- Ties a side-release buckle to the sleeve of a soft exoskeleton, or in one of five places to a flat strap on the sleeve. Through it runs the full pull of a belt that turns a joint.
- Datum: the buckle's bar. It is 3 mm thick, in a slot 21 mm wide, with its centre 7 mm above the sleeve, or above the strap where the tab is sewn to one.
- The belt pulls away from the tab at 2° to 37° above the sleeve, depending on where it is used. The buckle must swing freely on the bar.
- Greatest pull: 200 N, where the buckle parts by design. The tab must outlast it.
- The sleeve is 3 mm soft, elastic cloth over a thin liner, which grips the arm and doesn't stretch along it. The liner takes the belt's pull, so the tab's stitching must go through it. The strap that carries one of the tabs is 2 mm thick and ends 31 mm behind the bar, where the cloth goes on; the liner under it ends 18 mm behind the bar. Behind the bar, a strip 45 mm long and 25 mm wide is free. A flat strap may cross it, so it should lie low.
- Indoor use, with sweat and washing.
- 50 a year.

Nylon webbing suits this best: it bends round a 3 mm bar, stands washing and is strong for its thickness. I take 20 × 1 mm webbing, which leaves 0.5 mm on each side in the slot. It is hot-cut so that the ends don't fray, then folded. No tool is needed.

The webbing goes round the bar and back on itself. Each of the two layers carries 100 N over 20 mm², or 5 N/mm². The loop is about 3.2 mm inside, so the buckle turns on the bar without rattling.

Both layers come down to the sleeve 8 mm behind the bar and lie flat for 30 mm, where they are box-stitched. At 200 N the 600 mm² lap carries 0.33 N/mm² of shear, which the stitching passes through the soft cloth into the liner. At 37°, 120 N of the pull lifts the tab. Even if the front row of the box takes all of that, its five stitches, 3 mm apart, carry 24 N each, and a bonded nylon thread of at least 40 N holds them. On the strap, only the first 10 mm of the lap lie over the liner, 200 mm² at 1 N/mm². There the front row and two stitches on each side, nine in all, take the other 160 N of a pull at 37°, or 18 N each. With the lift, a stitch of the front row carries 30 N, which the thread still holds. The stitching draws the lower layer 1 mm into the sleeve, so only about 1 mm stands proud under a crossing strap. The tab ends 38 mm behind the bar. Where it is sewn to the strap, its last 7 mm run past the strap's edge and are sewn down to the cloth beyond.

The model, in build123d:

```python
"""Buckle tab.

The origin lies on the sleeve, or on the strap, 7 mm under the centre of the buckle's bar. x runs toward the buckle, z away from the arm.
"""

from collections import namedtuple
from math import atan2, cos, degrees, hypot, radians, sin
from build123d import *

SHOULDER_AT = (232, 1, 735)
UPPER_LENGTH, FOREARM_LENGTH = 287, 255
CROOK = 180  # the arm is turned in a quarter turn at the shoulder, so the elbow bends toward this azimuth: 0 is outward, 90 the rear
UPPER_LEAN, ELBOW_BEND = 3.5, 9.5  # as the arm hangs
flexed = lambda angle: Rot(0, 0, CROOK) * Rot(0, -angle, 0) * Rot(0, 0, -CROOK)
UPPER = Pos(SHOULDER_AT) * flexed(-UPPER_LEAN)
ELBOW = UPPER * Pos(0, 0, -UPPER_LENGTH) * flexed(ELBOW_BEND / 2)
FORE = ELBOW * flexed(ELBOW_BEND / 2)
HAND = FORE * Pos(0, 0, -FOREARM_LENGTH)
CLOTH, STRAP, WEBBING = 3, 2, 1  # laminated loop fabric, non-stretch loop strap, nylon webbing
GRIP = 0.3
UPPER_CONE = ((-100, 38, 43), (-267, 40, 44))
FOREARM_CONE = ((-18, 43, 40), (-241, 29, 38))
WRIST_CONE = ((14, 29, 38), (-12, 27, 39))
FOREARM_STRAP = (-41, -69)
HAND_WRAP = ([(WRIST_CONE[1][0], -27, 27, -39, 39, 2)], [(-50, -25, 23, -45, 41, 3.6)])
BELT_W = 20  # standard 20 mm webbing
HOLDER_L = 102
HOLDER_X = -9
HOLDER_WALL = 2
FOOT = 3
SKIN = 0.5
PILLOW = 2.6
TAPE = (40, 10, 0.2)  # joins bladder to bladder and to the flange, on the centre line only, so that their faces are free to swell
FLANGE_T = 2
DEFLECTOR_L = 60
CROWN = 6
ARCH_R = 110
GATE_H = 7
NOSE_R = 2
PUCK_PROUD = 0.5
GLIDE_T = 0.25
BELT_RISE = PUCK_PROUD + 0.15  # the belt arches over the puck's rim
BLADDER_HALF = PILLOW + SKIN
FLOOR = FOOT + HOLDER_WALL
SEAMS = (FLOOR + BLADDER_HALF, FLOOR + 3 * BLADDER_HALF + TAPE[2])
CEILING = SEAMS[1] + BLADDER_HALF + TAPE[2]
RIDGE = CEILING + FLANGE_T + HOLDER_WALL
ELBOW_PAD, THUMB_PAD, BACK_PAD = (155, -225), (-90, -190), (0, -211)
PALM_BELT, FINGER_BELT = (180, -100), (90, -87)
BUCKLE_X = -104
ELBOW_BUCKLE_X = -107
BAR_Z = 7
TAB_REACH = 8
TAB_SINK = 1
ELBOW_SLANT, PAD_SLANT, PALM_SLANT, FINGER_SLANT = 22, 27, 2, 22
LADDER_BAR = 45.5
PLUG_END = 55
ANCHOR_L, ELBOW_ANCHOR, ELBOW_TAB_RISE = 30, (ELBOW_PAD[0], -52), 16  # length of a box-stitched lap; where the elbow belt's tab lifts off the forearm strap, degrees
HAND_LAP = 20
HAND_TAB_RISE = 19
HAND_TAB_Z = -29
PLEATS, PLEAT_Z, PLEAT_RISE = (4.5, 3.5), 2, 3.3


def girth(cone, z, lift=0):
    """The half-widths of a cone at z, lift outside its surface."""
    (z0, *top), (z1, *bottom) = cone
    return [a + (b - a) * (z - z0) / (z1 - z0) + lift for a, b in zip(top, bottom)]


def on_limb(cone, azimuth, z, lift):
    """The point of a cone that faces this azimuth."""
    rx, ry = girth(cone, z, lift)
    c, s = cos(radians(azimuth)), sin(radians(azimuth))
    return Vector(rx * rx * c / hypot(rx * c, ry * s), ry * ry * s / hypot(rx * c, ry * s), z)


def seat(cone, azimuth, z, lift=CLOTH):
    """A place on a sleeve: x runs toward the hand, z away from the limb."""
    at = on_limb(cone, azimuth, z, lift)
    down = on_limb(cone, azimuth, z - 1, lift) - at
    return Plane(at, x_dir=down, z_dir=down.cross(Vector(-sin(radians(azimuth)), cos(radians(azimuth)), 0))).location


Band = namedtuple("Band", "corners thickness")


def ribbon(band, plane=Plane.XZ):
    """The edge view of webbing or sheet that runs round corners (u, v, radius)."""
    with BuildSketch(plane) as side:
        with BuildLine():
            FilletPolyline([c[:2] for c in band.corners], radius=[c[2] for c in band.corners[1:-1]])
        trace(line_width=band.thickness)
    return side.sketch


def reach(hulls, azimuth, z):
    """How far the inside of the hand wrap or the glove stands out toward this azimuth."""
    c, s = cos(radians(azimuth)), sin(radians(azimuth))
    bulge = lambda a, b, power: (abs(a * c) ** power + abs(b * s) ** power) ** (1 / power)
    top, bottom = (max((x0 + x1) * c + (y0 + y1) * s + bulge(x1 - x0, y1 - y0, n / (n - 1)) for _, x0, x1, y0, y1, n in rows) / 2 for rows in hulls)
    z0, z1 = (rows[0][0] for rows in hulls)
    return top + (bottom - top) * (z - z0) / (z1 - z0)


def at(place, *point):
    return (place * Pos(*point)).position


def way(place, *direction):
    return at(place, *direction) - place.position


def side_view(place, corners):
    """Corners (x, z, radius) that are given on a place, as the belt's own plane sees them."""
    return [(at(place, x, 0, z).X, at(place, x, 0, z).Z, r) for x, z, r in corners]


PADS = [UPPER * seat(UPPER_CONE, *ELBOW_PAD), FORE * seat(FOREARM_CONE, *THUMB_PAD), FORE * seat(FOREARM_CONE, *BACK_PAD)]
PALM_SEAT, FINGER_SEAT = (FORE * seat(FOREARM_CONE, *belt) for belt in (PALM_BELT, FINGER_BELT))


def in_plane(base, place):
    """The place, moved sideways into the plane of a belt."""
    local = base.inverse() * place
    down = way(local, 1, 0, 0)
    return base * Pos(local.position.X, 0, local.position.Z) * Rot(0, -degrees(atan2(down.Z, down.X)), 0)


def hand_seat(azimuth):
    """Where a hand tab lifts off the wrap, into which its stitching draws it."""
    out, lower = (reach(HAND_WRAP, azimuth, z) + CLOTH for z in (HAND_TAB_Z, HAND_TAB_Z - 1))
    return Rot(0, 0, azimuth) * Pos(out + WEBBING / 2 - GRIP, 0, HAND_TAB_Z) * Rot(0, 90 + degrees(atan2(out - lower, 1)), 0)


BELT_SEATS = [*PADS, PALM_SEAT, FINGER_SEAT]
TABS = [PADS[0] * Pos(ELBOW_BUCKLE_X, 0, STRAP), *(pad * Pos(BUCKLE_X, 0, 0) for pad in PADS[1:]), PALM_SEAT, FINGER_SEAT]
BUCKLES = [tab * Pos(0, 0, BAR_Z) * Rot(0, -slant, 0) for tab, slant in zip(TABS, (ELBOW_SLANT, PAD_SLANT, PAD_SLANT, PALM_SLANT, FINGER_SLANT))]
HAND_TABS = [in_plane(base, HAND * hand_seat(belt[0])) for base, belt in zip(BELT_SEATS[1:], (THUMB_PAD, BACK_PAD, PALM_BELT, FINGER_BELT))]
ELBOW_TAB = in_plane(PADS[0], FORE * seat(FOREARM_CONE, *ELBOW_ANCHOR, CLOTH + STRAP))
TAB_TIP, ELBOW_TAB_TIP = (Rot(0, rise, 0) * Pos(-lap - 2, 0, 0) for rise, lap in ((HAND_TAB_RISE, HAND_LAP), (ELBOW_TAB_RISE, ANCHOR_L)))
ANCHORS = [tip * Pos(-1, 0, -1.5 * WEBBING) for tip in (ELBOW_TAB * Pos(0, 0, WEBBING / 2) * ELBOW_TAB_TIP, *(tab * TAB_TIP for tab in HAND_TABS))]


def over_deflector():
    """Corners of a belt that lies on the glide tape, over the sensor's puck and at both ends of the deflector's arch."""
    end = DEFLECTOR_L / 2 - NOSE_R
    sag = BELT_RISE + ARCH_R - (ARCH_R * ARCH_R - end * end) ** 0.5
    radius, reach = (end * end + sag * sag) / (2 * sag) + WEBBING / 2, DEFLECTOR_L / 2 + 1
    slope = reach / (radius * radius - reach * reach) ** 0.5
    apex = RIDGE + CROWN + BELT_RISE + GLIDE_T + WEBBING / 2 + radius * (hypot(1, slope) - 1)
    return lambda x, r: (x, apex - slope * abs(x), r), (0, apex, radius)


def belt(k, tail):
    """From the free tail round the buckle's ladder bar, drawn taut over the pad if there is one, to the anchor."""
    base = BELT_SEATS[k].inverse()
    ladder = side_view(base * BUCKLES[k], [(PLUG_END + 3, -1.6, 6), (LADDER_BAR + 2.1, -1.6, 1.6), (LADDER_BAR + 2.1, 2.6, 2),
                                           (LADDER_BAR - 2.1, 2.6, 2), (LADDER_BAR - 2.1, -2.7, 1.6), (PLUG_END + 3, -2.7, 5)])
    anchor = side_view(base * ANCHORS[k], [(x, WEBBING / 2, 2) for x in (0, (HAND_LAP if k else ANCHOR_L) + 1)])
    slope, crown = over_deflector()
    if k == 0:
        run = [slope(-34, 6), crown, slope(34.5, 6), *anchor]
    elif k < len(PADS):
        run = [slope(-34, 6), crown, slope(34.5, 6), (HOLDER_X + HOLDER_L / 2 + 0.5, CEILING + HOLDER_WALL + 0.6, 2), *anchor]
    else:
        turn = anchor[0][0] - 5
        pleat = [(turn - PLEATS[k - len(PADS)] * back, PLEAT_Z + PLEAT_RISE * layer, 1.6) for back, layer in ((0, 0), (0, 1), (1, 1), (1, 2))]
        run = [(PLUG_END + 38, PLEAT_Z + 1, 60), *pleat, (turn, pleat[3][1], 2), *anchor]
    return Band([*tail, *ladder, *run], WEBBING)


def tab_loop(lap, bar):
    """Webbing doubled round a buckle's bar; lap gives the corners of the lower layer, which is box-stitched with the upper one."""
    loop = [(-2.1, bar - 2.1, 1.6), (2.1, bar - 2.1, 2), (2.1, bar + 2.1, 2), (-2.4, bar + 2.1, 2)]
    return Band([*lap, *loop, *((x - 0.4, z + WEBBING + 0.05, r) for x, z, r in lap[::-1])], WEBBING)


TAIL_Z = RIDGE + GATE_H + 1.7
STRAP_EDGE = ELBOW_ANCHOR[1] - FOREARM_STRAP[1]  # the elbow's tab lies on the forearm strap, and steps down here onto the sleeve
BANDS = {"elbow_belt": belt(0, [(34, TAIL_Z, 0), (-26, TAIL_Z, 30)]), "thumb_belt": belt(1, [(40, TAIL_Z + 1, 0), (-28, TAIL_Z, 30)]),
         "back_belt": belt(2, [(22, TAIL_Z, 0), (-28, TAIL_Z, 30)]), "palm_belt": belt(3, [(150, 15, 0), (105, 7, 150)]),
         "finger_belt": belt(4, [(128, 17, 0), (100, 9, 30)]),
         "buckle_tab": tab_loop([(-TAB_REACH - ANCHOR_L, WEBBING / 2 - TAB_SINK, 0), (-TAB_REACH, WEBBING / 2 - TAB_SINK, 2)], BAR_Z),
         "elbow_tab": Band([(ELBOW_TAB_TIP.position.X, ELBOW_TAB_TIP.position.Z + WEBBING / 2, 0), (0, WEBBING / 2, 4), (STRAP_EDGE, 0, 2),
                            (STRAP_EDGE + 5, WEBBING / 2 - TAB_SINK - STRAP, 2), (STRAP_EDGE + 5 + ANCHOR_L, WEBBING / 2 - TAB_SINK - STRAP, 0)], WEBBING),
         "hand_tab": Band([(TAB_TIP.position.X, TAB_TIP.position.Z, 0), (0, 0, 4), (HAND_LAP, 0, 0)], WEBBING),
         "tube_loop": Band([(-22, 0.5, 0), (-12, 0.5, 2), (-11, 9, 4), (11, 9, 4), (12, 0.5, 2), (22, 0.5, 0)], WEBBING),
         "hang_loop": Band([(0.5, -25, 0), (0.5, 8, 20), (9, 52, 5), (-11, 52, 5), (-0.6, 8, 20), (-0.6, -25, 0)], WEBBING)}
band = BANDS["buckle_tab"]
width = BELT_W

with BuildPart() as strip:
    extrude(ribbon(band), amount=width / 2, both=True)

result = strip.part
```
